This lid closes an oil-filled differential, carries its crown wheel and runs in one of its two bearings. Heights are from the case's open face, outward positive.

- Case: Ø33 outside, Ø21 bore, four M3 threads on a Ø27 circle, with a 0.5 mm gasket on its face.
- Crown wheel: bore Ø16, seated at 2.0, its back at 4.5. The same four screws pass through it, the lid and the gasket.
- Bearing: 10 × 19 × 5, its inner ring from 5.5 to 10.5.
- Output shaft: Ø5.95, turning in the lid, sealed by a 6 × 1.5 O-ring.
- Side gear: thrusts through a 12 mm shim whose outer face is at −0.5.

Peak torque from crown wheel to case is 5.8 N m. The crown wheel must run true to the bearing. Volume is 20 a year.

True running matters most, so the bearing journal, the crown wheel's hub and the shaft's bore are turned in one holding. Aluminium 7075-T6 suits the thin sections: the journal is Ø10 over a Ø6 bore, a 2 mm wall.

From the case outward, a Ø20.95 spigot, 1 mm long, centres the lid in the case. A Ø33 disc 1.5 mm thick fills the space between gasket and crown wheel. A Ø15.95 hub locates the wheel, and a Ø12.4 shoulder stops the bearing's inner ring without touching the outer one.

The O-ring sits in a Ø8.5 counterbore, 1.9 mm wide, open to the inside. The gap around the shaft is 1.275 mm, which squeezes the 1.5 mm cord by 15 %, and the side gear's shim closes the groove.

The 5.8 N m is 430 N at the screw circle, shared by four M3 screws that clamp wheel, lid and case together.

The part in build123d (millimetres):

```python
"""Differential lid. Its hub centres the crown wheel, whose four screws hold both to the case.

z runs outward from the middle of the differential; the case's open face is at z = 10.
"""

import math
from build123d import *

CLEAR = {2.9: 3.2, 3: 3.4, 4: 4.5, 5: 5.5}  # clearance holes
PLAY = 0.05  # on the diameter of a slip or running fit
END_PLAY = 0.15  # of a shaft between two bearings
EDGE = 0.3  # lead-in
THROUGH = 400
BEARINGS = {"685": (5, 11, 5, 6.9), "688": (8, 16, 5, 10.6), "6800": (10, 19, 5, 12.9)}  # bore, outside, width, inner ring
BEARING_W = 5
SHAFT_END_D = 6
CASE_D, CASE_BORE, CASE_ROOM, CASE_BACK, GASKET_T = 33, 21, 9.5, 14.5, 0.5
CASE_LIP = CASE_ROOM + 0.5
CASE_PCD = 27
LID_T = 1.5
CROWN_BORE = 16
JOURNAL_FROM = CASE_BACK + 1
SEAL_SEAT_D, SEAL_SEAT = 8.5, 1.9


def outline(points, radius=0, plane=Plane.XY):
    """A sketch through points; a point's third number is its own corner radius."""
    with BuildSketch(plane) as sketch:
        Polygon(*[p[:2] for p in points], align=None)
        for p in points:
            if r := p[2] if len(p) > 2 else radius:
                fillet(sketch.vertices().sort_by_distance((*p[:2], 0))[0], r)
    face = sketch.sketch.face()
    return face if face.normal_at().dot(plane.z_dir) > 0 else -face


def half_section(*points):
    """(radius, height) points, to be revolved about z."""
    return outline(points, plane=Plane.XZ)


def holes(d, points, depth=THROUGH, plane=Plane.XY):
    """Holes in the part that is being built, at points of a plane and square to it."""
    with Locations(*[plane.location * Pos(*p) for p in points]):
        Hole(d / 2, depth)


def journal(side):
    """The half section of a differential's end, from its bore round to its back face."""
    r, bore, end = BEARINGS["6800"][0] / 2, SHAFT_END_D / 2, JOURNAL_FROM + BEARING_W
    shoulder = JOURNAL_FROM - END_PLAY * (side < 0)  # the teeth thrust the crown wheel against its own bearing
    points = [(SEAL_SEAT_D / 2, CASE_ROOM), (SEAL_SEAT_D / 2, CASE_ROOM + SEAL_SEAT), (bore, CASE_ROOM + SEAL_SEAT), (bore, end - EDGE), (bore + EDGE, end), (r - EDGE, end),
              (r, end - EDGE), (r, shoulder), (r + 1.2, shoulder), (r + 1.2, CASE_BACK)]
    return [(q, side * z) for q, z in points]


CASE_SCREWS = [(CASE_PCD / 2 * math.cos(math.radians(a)), CASE_PCD / 2 * math.sin(math.radians(a))) for a in range(45, 360, 90)]
LID_FACE = CASE_LIP + GASKET_T

r, hub, spigot = CASE_D / 2, (CROWN_BORE - PLAY) / 2, (CASE_BORE - PLAY) / 2
with BuildPart() as lid:
    revolve(half_section(*journal(1), (hub - EDGE, CASE_BACK), (hub, CASE_BACK - EDGE), (hub, LID_FACE + LID_T), (r, LID_FACE + LID_T), (r, LID_FACE), (spigot, LID_FACE),
                         (spigot, CASE_ROOM)), Axis.Z)
    holes(CLEAR[3], CASE_SCREWS)

result = lid.part
```
